Cover for the motor on a fast robot platform. Heights are above the platform, radii from the motor's axis.

- Inside: motor, gearbox and leads, 64 mm across up to 97 mm high, and 40 mm across from there to 103 mm. A cable clamp 28 mm wide and 18 mm high with its screws stands between 32.2 and 38.6 mm radius. An earth screw with its terminal and lead needs room to 37.5 mm radius, up to 8 mm high.
- The cable enters at the clamp through a rubber boot: an arch 16 mm wide and 12 mm high. The cover must seal on it and lift off without unplugging anything.
- It stands on a 1.2 mm seal, 99 mm across, with six M3 screws on a 91 mm circle, the first 30 degrees from the cable.
- Outside, above the flange and its screws, the robot's rods leave room for 86 mm at the foot and 76 mm at the top, 111 mm high; the top edge of that room is rounded to a radius of 18 mm. On the cable side there is room to 47 mm radius, up to 36 mm high.
- Light, insulating, flame-retardant; IP54. 300 a year.

The cover must insulate and be light, so I mould it in PC-ABS V0 with a 2.5 mm wall. At 300 a year the mould has to stay simple: two plates, parted under the flange, without slides.

The wall tapers from 82 mm at the foot to 72 mm at the top, with a 16 mm round edge. That keeps clear of the rods and also releases the part from the mould. Inside, 3.5 mm remain above the motor.

The clamp's corners reach 41 mm from the axis, and the round wall's inside is only 38.5 mm. A flat bay, 35 mm wide and 43 mm from the axis, makes room for them without a larger can.

The notch for the boot is open downward. The mould's core can form it, and the can lifts off over the cable. It is 0.4 mm smaller than the boot at sides and top, so it squeezes the rubber. A 99 mm flange has six 3.4 mm holes for the screws.

The model, in FreeCAD:

```python
"""Motor can. z = 0 is the underside of its flange, 1.2 mm above the platform; CAN_TOP counts from the middle of the platform's thickness, 5 mm under its top."""

import math
import FreeCAD as App
import Part
from FreeCAD import Vector

GASKET_FITTED = 1.2
PLATFORM_T = 10
CAN_TOP, CAN_TOP_D, CAN_FOOT_D, CAN_EDGE = 114, 72, 82, 16  # drawn in at the top, which the rods pass by 3.5 mm at the rim of the working space
CAN_T, CAN_FLANGE_D, CAN_FLANGE_EDGE, CAN_SCREW_R = 2.5, 99, 0.8, 45.5
ENTRY_TURN = 180
BOOT_W = 16
BOOT_H = 12
BOOT_R = 4.5
BOOT_DRAFT = 5
BOOT_SQUEEZE = 0.4
BOOT_X = (31, 32.2, 40.5, 47, 55)
CAN_FLAT_W = 35
CAN_FLAT_R = 43
CAN_FLAT_Z = 16
CAN_FLAT_DRAFT = 1
CAN_FLAT_EDGE = 2
CAN_FLAT_BLEND = 1.5
CLEAR = {3: 3.4, 4: 4.5, 5: 5.5, 6: 6.6, 8: 9}
X, Y, Z = Vector(1, 0, 0), Vector(0, 1, 0), Vector(0, 0, 1)


def tan(degrees):
    return math.tan(math.radians(degrees))


def polar(r, degrees):
    return r * math.cos(math.radians(degrees)), r * math.sin(math.radians(degrees))


def circle_of(r, count, first=0):
    return [polar(r, first + k * 360 / count) for k in range(count)]


def rounded_face(points, corners, r):
    """A flat face through the points, rounded at the corners with these indices; the first point stays sharp."""
    edges, last = [], points[0]
    for k in range(1, len(points)):
        p = start = end = points[k]
        if k in corners:
            a = (points[k - 1] - p).normalize()
            b = (points[(k + 1) % len(points)] - p).normalize()
            half = a.getAngle(b) / 2
            start, end = p + a * (r / math.tan(half)), p + b * (r / math.tan(half))
            middle = p + (a + b).normalize() * (r / math.sin(half) - r)
        edges.append(Part.LineSegment(last, start).toShape())
        if k in corners:
            edges.append(Part.Arc(start, middle, end).toShape())
        last = end
    edges.append(Part.LineSegment(last, points[0]).toShape())
    return Part.Face(Part.Wire(edges))


CAN_SCREWS = circle_of(CAN_SCREW_R, 6, 30)
ENTRY_FACE = App.Placement(Vector(0, 0, PLATFORM_T / 2), App.Rotation(Z, ENTRY_TURN))  # on the platform's top, x outward along the cables


def boot_section(less=0, low=0):
    """The boot's arch, seen along the cables, from a height over the platform; smaller at its sides and top by `less`."""
    half, top = BOOT_W / 2 - less, BOOT_H - less
    points = [Vector(0, side * (half - z * tan(BOOT_DRAFT)), z) for side, z in ((-1, low), (1, low), (1, top), (-1, top))]
    return rounded_face(points, (2, 3), BOOT_R - less)


CAN_LOW = PLATFORM_T / 2 + GASKET_FITTED
CAN_HIGH = CAN_TOP - CAN_LOW
CAN_FLAT = App.Placement(Vector(), App.Rotation(Z, ENTRY_TURN)) * App.Placement(Vector(CAN_FLAT_R, 0, CAN_FLAT_Z), App.Rotation(Y, -CAN_FLAT_DRAFT))  # x outward


def can_notch():
    """Open toward the platform."""
    notch = boot_section(BOOT_SQUEEZE, GASKET_FITTED).extrude(X * (BOOT_X[-1] - BOOT_X[1]))
    place = App.Placement(Vector(0, 0, -CAN_LOW), App.Rotation()) * ENTRY_FACE * App.Placement(Vector(BOOT_X[1], 0, 0), App.Rotation())
    return notch.transformed(place.toMatrix())


def can_skin(wall):
    """The can's outside, or with a wall its inside; z = 0 is the underside of its flange."""
    top, foot, half = CAN_HIGH - wall, CAN_FOOT_D / 2 - wall, CAN_FLAT_W / 2 - wall
    section = rounded_face(
        [Vector(0, 0, 0), Vector(foot, 0, 0), Vector(CAN_TOP_D / 2 - wall, 0, top), Vector(0, 0, top)],
        (2,), CAN_EDGE - wall)
    skin = section.revolve(Vector(), Z, 360)

    flat = rounded_face(
        [Vector(-wall, -half - 0.5, -CAN_FLAT_Z - 5), Vector(-wall, half + 0.5, -CAN_FLAT_Z - 5),
         Vector(-wall, half - 0.5, half), Vector(-wall, 0.5 - half, half)],
        (2, 3), half - 2)
    bay = flat.extrude(Vector(-15, 0, 0))
    bay = bay.makeFillet(CAN_FLAT_EDGE - wall / 2, [e for e in bay.Edges if abs(e.CenterOfMass.x + wall) < 1e-3])
    skin = skin.fuse(bay.transformed(CAN_FLAT.toMatrix()))

    below = Part.makeBox(200, 200, 50, Vector(-100, -100, -50))
    skin = skin.cut(below).removeSplitter()
    # the seam between bay and cone; the fillet runs on along its tangent edges
    return skin.makeFillet(CAN_FLAT_BLEND, [e for e in skin.Edges if isinstance(e.Curve, Part.BSplineCurve)])


def can_outside():
    flange = Part.makeCylinder(CAN_FLANGE_D / 2, CAN_T)
    rim = [e for e in flange.Edges if abs(e.CenterOfMass.z - CAN_T) < 1e-3]
    can = flange.makeFillet(CAN_FLANGE_EDGE, rim).fuse(can_skin(0)).removeSplitter()
    ledge = [f for f in can.Faces if isinstance(f.Surface, Part.Plane) and abs(f.CenterOfMass.z - CAN_T) < 1e-3][0]
    foot = [e for w in ledge.Wires if not w.isSame(ledge.OuterWire) for e in w.Edges]
    return can.makeFillet(CAN_FLANGE_EDGE, foot)


part = can_outside().cut(can_skin(CAN_T))
for x, y in CAN_SCREWS:
    part = part.cut(Part.makeCylinder(CLEAR[3] / 2, CAN_T, Vector(x, y, 0)))
part = part.cut(can_notch())

result = part
Part.show(result)
```
